Each wheel of a small robot car hangs on a gearmotor, and this part ties the gearmotor to the floor plate. One shape should serve all four corners, 12,000 a year.

Datum: the gearbox's outer face (y = 0, outward positive), the floor plate's top (z = 0), and the line of the gearbox's two mounting holes (x = 0).

- Gearbox: inboard of y = 0, underside at z 4.75. M3 holes at z 7.25 and 24.75. A 4 mm peg stands 1.8 mm proud at z 16, 9.3 mm to one side; which side depends on the corner.
- Floor plate: M3 holes at x ±6, y -5 and -14.5.
- Wheel: inner face at y 5, mid-plane at y 23.5.

At worst the floor, at z -24, pushes the wheel up with 7.4 N and sideways with 4.25 N. Pan heads are 2.4 mm high.

At 12,000 a year an angle in 1.5 mm steel pays for a progressive die; it is blackened afterwards.

The foot runs inboard under the gearbox. With a screw head it is 3.9 mm high, below the 4.75 mm that are free. Outside, upright and screw heads also take 3.9 mm and leave 1.1 mm to the wheel.

The upright is 20 mm wide and 28.5 high. Between the motor holes it narrows to 12 mm, which clears the peg by 1.3 mm. It does so on both sides, and thus fits every corner.

The weakest section is across the foot's outer two holes, with 13.6 mm of width. The wheel bends it with 7.4 x 28.5 + 4.25 x 24.75 = 316 N mm, or 62 MPa, less than half of this steel's yield.

The foot's holes start 2.6 mm from the bend, so that bending doesn't pull them oval. It has four holes and a 5 mm bore; two screws on a diagonal hold it.

The part in FreeCAD (millimetres):

```python
"""Motor bracket."""

import math
import FreeCAD as App
import Part
from FreeCAD import Vector

AXLE_OVER_BASE = 16
BRACKET_T, BRACKET_BEND_R, BRACKET_W, BRACKET_H, BRACKET_FOOT = 1.5, 0.75, 20, 28.5, 18.5
BRACKET_WAIST, BRACKET_NOTCH, BRACKET_HOLE_D, FOOT_BORE_D = 12, 4, 3.2, 5
FOOT_HOLE_X = 6
FOOT_HOLE_Y = (-5, -14.5)
FOOT_HOLES = [(s * FOOT_HOLE_X, y) for s in (-1, 1) for y in FOOT_HOLE_Y]
MOUNT_PITCH = 17.5
OVER = 1  # how far blanks and cutters run past the part


def outline(corners):
    """A polygon face from (point, corner radius)."""
    points, arcs = [point for point, _ in corners], []
    for k, (here, radius) in enumerate(corners):
        back, on = (points[k - 1] - here).normalize(), (points[(k + 1) % len(points)] - here).normalize()
        half = back.getAngle(on) / 2
        reach, bulge = radius / math.tan(half), radius / math.sin(half) - radius
        arcs.append((here + back * reach, here + (back + on).normalize() * bulge, here + on * reach))
    edges = []
    for k, arc in enumerate(arcs):
        edges.append(Part.LineSegment(arcs[k - 1][2], arc[0]).toShape())
        if corners[k][1]:
            edges.append(Part.Arc(*arc).toShape())
    return Part.Face(Part.Wire(edges))


def bracket_side():
    """The upright's +x edge from the foot up: x, z, corner radius. Its waist clears the gearbox's locating peg."""
    edge, waist = BRACKET_W / 2, BRACKET_WAIST / 2
    low, high = AXLE_OVER_BASE - BRACKET_NOTCH / 2, AXLE_OVER_BASE + BRACKET_NOTCH / 2
    return [(edge, low - edge + waist, 1), (waist, low, 1), (waist, high, 1), (edge, high + edge - waist, 1), (edge, BRACKET_H, 3)]


# The bent sheet, wider and taller than the bracket
left, top = -BRACKET_W / 2 - OVER, BRACKET_H + OVER
bend = [(-BRACKET_FOOT, 0, 0), (BRACKET_T, 0, BRACKET_BEND_R + BRACKET_T), (BRACKET_T, top, 0),
        (0, top, 0), (0, BRACKET_T, BRACKET_BEND_R), (-BRACKET_FOOT, BRACKET_T, 0)]
sheet = outline([(Vector(left, y, z), r) for y, z, r in bend]).extrude(Vector(BRACKET_W + 2 * OVER, 0, 0))

# Trimmed to the front outline
side = [(BRACKET_W / 2, -OVER, 0), *bracket_side()]
front = [*side, *[(-x, z, r) for x, z, r in reversed(side)]]
depth = BRACKET_FOOT + OVER
trim = outline([(Vector(x, -depth, z), r) for x, z, r in front]).extrude(Vector(0, 2 * depth, 0))
bracket = sheet.common(trim)

holes = [Part.makeCylinder(BRACKET_HOLE_D / 2, BRACKET_T + 2 * OVER, Vector(0, -OVER, z), Vector(0, 1, 0))
         for z in (AXLE_OVER_BASE - MOUNT_PITCH / 2, AXLE_OVER_BASE + MOUNT_PITCH / 2)]
holes += [Part.makeCylinder(BRACKET_HOLE_D / 2, BRACKET_T + 2 * OVER, Vector(x, y, -OVER)) for x, y in FOOT_HOLES]
holes.append(Part.makeCylinder(FOOT_BORE_D / 2, BRACKET_T + 2 * OVER, Vector(0, sum(FOOT_HOLE_Y) / 2, -OVER)))

result = bracket.cut(holes).removeSplitter()
Part.show(result)
```
